- The floor of a small quadcopter frame; everything else is fixed to it. 2,000 a year.
- Datum: centre of the four motors, on this part's top face; x across, y towards the tail.
- Four arms, 11.2 mm wide and 5 mm thick, lie on top at 38.2° to x. M3 × 10 screws enter from below, 37.2 mm out along each arm and at (±9, ±18.5). Their threads start 5.1 mm above the datum and need 3 mm of engagement.
- M3 from below: (0, ±11); 30.5 mm square about the centre; posts at (±13, ±34.3) and (±10, 77); nose brackets at (±14.8, -74.8), whose fronts step down past this part at y = -79.2.
- M2: 20 mm square about the centre; 20 and 25.5 mm squares about (0, 56.2).
- A buzzer sounds downwards at (0, -37.7).
- The bench is 5 mm below the datum; screw heads are 1.65 mm high.
- Each arm is lifted by 15 N, 107.5 mm out.

Many holes in one flat piece, at 2,000 a year, suit phenolic laminate routed from sheet, with no dedicated tool. I take 2.5 mm: an M3 head below it then still clears the bench by 5 - 2.5 - 1.65 = 0.85 mm.

With its head on the plain underside, an M3 × 10 would reach only 7.5 mm above the datum, 2.4 mm into its thread. Seats 6 mm across and 0.6 mm deep give the full 3 mm and leave 1.9 mm of laminate under the head. They cost a second set-up, with the plate turned over.

Four lobes follow the arms to 41.2 mm from the centre, 4 mm past the outer screws, so each arm is supported beyond its clamp. The nose ends in two ears at y = -79.1, 0.1 mm behind the brackets' steps. Twelve windows take out weight between the hole patterns, and a 4.2 mm hole lets the buzzer be heard.

The model, in CadQuery:

```python
"""Bottom plate. z = 0 is its underside, 2.5 mm below the datum; x and y are the datum's."""

import math
import cadquery as cq

ARM_ANGLE = 38.2
BOTTOM_T = 2.5
EDGE = 0.4
M3_CLEAR = 3.2
M2_CLEAR = 2.2
FRONT_POST, MID_POST, REAR_POST = (13, -34.3), (13, 34.3), (10, 77)
BRACKET_IN = 12
BOSS_T = 5.6
EAR_IN = BRACKET_IN - 0.2
NOSE_LOW_SCREW = (BRACKET_IN + BOSS_T / 2, -74.8)
STACK, SMALL_STACK, VIDEO_PATTERN, VIDEO_Y = 30.5, 20, 25.5, 56.2  # flight stack M3 and M2, HD video unit M1.6 or M2


def on_arm(along, across):
    """A place on the rear right arm, in the frame's x and y."""
    c, s = math.cos(math.radians(ARM_ANGLE)), math.sin(math.radians(ARM_ANGLE))
    return along * c - across * s, along * s + across * c


def flip_x(corners):
    return [(-x, y, *rest) for x, y, *rest in corners]


def flip_y(corners):
    return [(x, -y, *rest) for x, y, *rest in corners]


def pair(*places):
    return [*places, *flip_x(places)]


def four(*places):
    return pair(*places, *flip_y(places))


def whole(half):
    """The right half of an outline and its mirror image."""
    return half + flip_x([c for c in reversed(half) if c[0]])


LOBE_END = 41.2
LOBE_HALF = 5.6
WAIST = 19.5
OUTER_SCREW = on_arm(37.2, 0)
INNER_SCREW = (9, 18.5)
CLAMP_SCREWS = four(OUTER_SCREW, INNER_SCREW)
WAIST_CORNER = (WAIST, WAIST * math.tan(math.radians(ARM_ANGLE)) - LOBE_HALF / math.cos(math.radians(ARM_ANGLE)), 6)
LOBE_CORNER = (*on_arm(LOBE_END, -LOBE_HALF), 1.5)
HEAD_SEAT_D, HEAD_SINK = 6, 0.6  # sunk heads give each M3 x 10 a full 3 of thread in its nut
KEY_SCREWS = [(0, 11), (0, -11)]
CENTRE_END_WINDOW = [(0, 19, 1.2), (7, 26.5, 1.2), (-7, 26.5, 1.2)]
FLOOR_EAR, FLOOR_HALF, TAIL_HALF, NOTCH_HALF = -79.1, 15.4, 18.2, 7.3
SHOULDER_Y = 29.3
LOWER_LOBE = (LOBE_END / math.cos(math.radians(ARM_ANGLE)) - SHOULDER_Y * math.tan(math.radians(ARM_ANGLE)), SHOULDER_Y, 1.2)
BOTTOM_OUTLINE = whole([
    (NOTCH_HALF, -74.1, 1.2), (EAR_IN, FLOOR_EAR, 0.6), (BRACKET_IN + BOSS_T, FLOOR_EAR, 0.6), (BRACKET_IN + BOSS_T, -71.5, 2), (FLOOR_HALF, -67.5, 3),
    (FLOOR_HALF, -46.5, 2), (17.3, -44.3, 2), (17.3, -SHOULDER_Y, 11), *flip_y([LOWER_LOBE, LOBE_CORNER, WAIST_CORNER]),
    WAIST_CORNER, LOBE_CORNER, LOWER_LOBE, (TAIL_HALF, SHOULDER_Y, 10),
    (TAIL_HALF, 75.5, 3), (12.5, 81, 2), (7.5, 81, 2), (4, 77.5, 2)])
FLOOR_WINDOWS = [
    [(0.8, -43.6, 1), (0.8, -52.8, 1), (6.5, -50.9, 1), (6.7, -42, 1)],
    [(0.8, -54.7, 1), (0.8, -69.2, 1), (5.5, -65.6, 1), (6.2, -52.9, 1)]]
BAY_WINDOWS = [
    [(1, 46.5, 1.2), (7, 50, 1.2), (7, 63, 1.2), (1, 66.5, 1.2)],
    [(1, 33, 1.2), (7, 33, 1.2), (7, 45, 1.2), (1, 42.5, 1.2)],
    [(1, 70, 1.2), (7, 67, 1.2), (7, 72, 1.2), (1, 75, 1.2)]]
BUZZER_Y, SOUND_HOLE = -37.7, 4.2


def outline(corners):
    """A closed wire through corners (x, y, radius)."""
    points, bends = [cq.Vector(x, y) for x, y, _ in corners], []
    for k, here in enumerate(points):
        radius = corners[k][2]
        back, on = (points[k - 1] - here).normalized(), (points[(k + 1) % len(points)] - here).normalized()
        half = math.acos(back.dot(on)) / 2
        run, rise = radius / math.tan(half), radius / math.sin(half) - radius
        bends.append((here + back * run, here + (back + on).normalized() * rise, here + on * run))
    wire = cq.Workplane("XY").moveTo(bends[-1][2].x, bends[-1][2].y)
    for start, middle, end in bends:
        wire = wire.lineTo(start.x, start.y).threePointArc((middle.x, middle.y), (end.x, end.y))
    return wire.close()


def square(side, y=0):
    return [(x, y + v) for x, v in four((side / 2, side / 2))]


plate = outline(BOTTOM_OUTLINE).extrude(BOTTOM_T).faces(">Z").chamfer(EDGE)
for window in FLOOR_WINDOWS + BAY_WINDOWS:
    plate = plate.cut(outline(window).extrude(BOTTOM_T))
    plate = plate.cut(outline(flip_x(window)).extrude(BOTTOM_T))
for window in (CENTRE_END_WINDOW, flip_y(CENTRE_END_WINDOW)):
    plate = plate.cut(outline(window).extrude(BOTTOM_T))

plate = (
    plate.faces(">Z").workplane(origin=(0, 0, 0))
    .pushPoints([*CLAMP_SCREWS, *KEY_SCREWS, *square(STACK), *pair(FRONT_POST, MID_POST, REAR_POST, NOSE_LOW_SCREW)])
    .hole(M3_CLEAR)
    .pushPoints([*square(SMALL_STACK), *square(SMALL_STACK, VIDEO_Y), *square(VIDEO_PATTERN, VIDEO_Y)])
    .hole(M2_CLEAR)
    .pushPoints([(0, BUZZER_Y)])
    .hole(SOUND_HOLE)
)
plate = (
    plate.copyWorkplane(cq.Workplane("XY"))
    .pushPoints(CLAMP_SCREWS)
    .circle(HEAD_SEAT_D / 2)
    .cutBlind(HEAD_SINK)
)

result = plate
```
